Design one pivot pin to serve three joints of a pair of locking pliers, 600,000 a year in all. In each joint a hardened steel piece, 6 mm thick with a 7.2 mm bore, swings between two sheet walls. The walls are 1.8 mm thick and 6.4 mm apart. One is bored 7.2 mm, the other 6 mm.

The pin must stay fast in both walls and never come out, and the joint must swing freely however hard the assembler sets it. The worst joint carries 5.4 kN across the pin. Oil is rare. Over the pin's ends the width limit is 16 mm. Pieces arrive hardened and plated, and assembly is at a small press.

A plain rivet would draw the walls onto the swinging piece, so this one has a shoulder. Its body is 7 mm across and 6.4 mm long, the full space between the walls. The near wall seats on the shoulder where the body steps down to a 6 mm tail, and the tail is spun over outside it. However hard it is set, the 6 mm piece keeps its 0.4 mm of side play.

At the other end a knurled neck is driven into the larger hole. A plain neck at the hole's own 7.2 mm would have nothing to grip with, so this one has a straight rolled knurl 7.4 mm across the crests, 0.2 mm over the hole. The wall is hard and the pin soft, so it is the crests that give. Their metal has room: the 50 grooves measure 2.5 mm² in section, and the ring between 7.2 and 7.4 mm only 2.3 mm². With both ends fast, the piece turns on the smooth body and not in the thin sheet.

It is cold headed from 23MnB4 and left unhardened, so that the tail can be set. Strength therefore rests on the work hardening from heading. The tail sees 2,700 / 28.3 = 95 MPa in shear; bending is the harder case and needs an overload test.

The heads are 10 and 9 mm across and 2 mm high, for 14 mm overall. Nickel keeps off the rust.

CAD program (FreeCAD, mm):

```python
"""Pivot rivet, drawn with its tail set and its knurl as it is before it is driven in. Fast in both cheeks: its knurled neck is driven into the far one, and its tail set in the near one. Its shoulder keeps the joint from being pinched."""

import FreeCAD as App
import Part
from FreeCAD import Vector

SHEET = 1.8  # both handles
WEB = 6  # the moving jaw and the link's boss, which turn in the channels
CHANNEL = WEB + 0.4  # between the cheeks of either handle
WIDTH = CHANNEL + 2 * SHEET
HOLE = 6
PLAY = 0.2
PIVOT = 7.2  # the bores of the swinging pieces and the larger hole in the sheet: 3 kN between the jaws puts 5.4 kN on the worst joint
KNURL_D = 7.4  # across the crests, 0.2 over the hole
KNURLS, KNURL_DEPTH = 50, 0.18  # round grooves, which stay clear of the body and have room for the squeezed crests
HEAD_D = 9
HEAD_H = 2
RIM_R = 1.2
PIVOT_HEAD_D = 10  # on the far side

neck, shank, tail, grip, shoulder = KNURL_D / 2, (PIVOT - PLAY) / 2, HOLE / 2, WIDTH / 2, CHANNEL / 2
top = grip + HEAD_H
profile = [
    (0, -top), (PIVOT_HEAD_D / 2, -top), (PIVOT_HEAD_D / 2, -grip), (neck, -grip),
    (neck, -shoulder - PLAY), (shank, -shoulder), (shank, shoulder), (tail, shoulder),
    (tail, grip), (HEAD_D / 2, grip), (HEAD_D / 2, top), (0, top), (0, -top),
]
face = Part.Face(Part.makePolygon([Vector(x, 0, z) for x, z in profile]))
body = face.revolve(Vector(0, 0, 0), Vector(0, 0, 1), 360)
rims = [e for e in body.Edges if abs(abs(e.CenterOfMass.z) - top) < 1e-6]
body = body.makeFillet(RIM_R, rims)

groove = Part.makeCylinder(KNURL_DEPTH, SHEET, Vector(KNURL_D / 2, 0, -grip))
grooves = [groove.rotated(Vector(0, 0, 0), Vector(0, 0, 1), i * 360 / KNURLS) for i in range(KNURLS)]

result = body.cut(grooves)
Part.show(result)
```
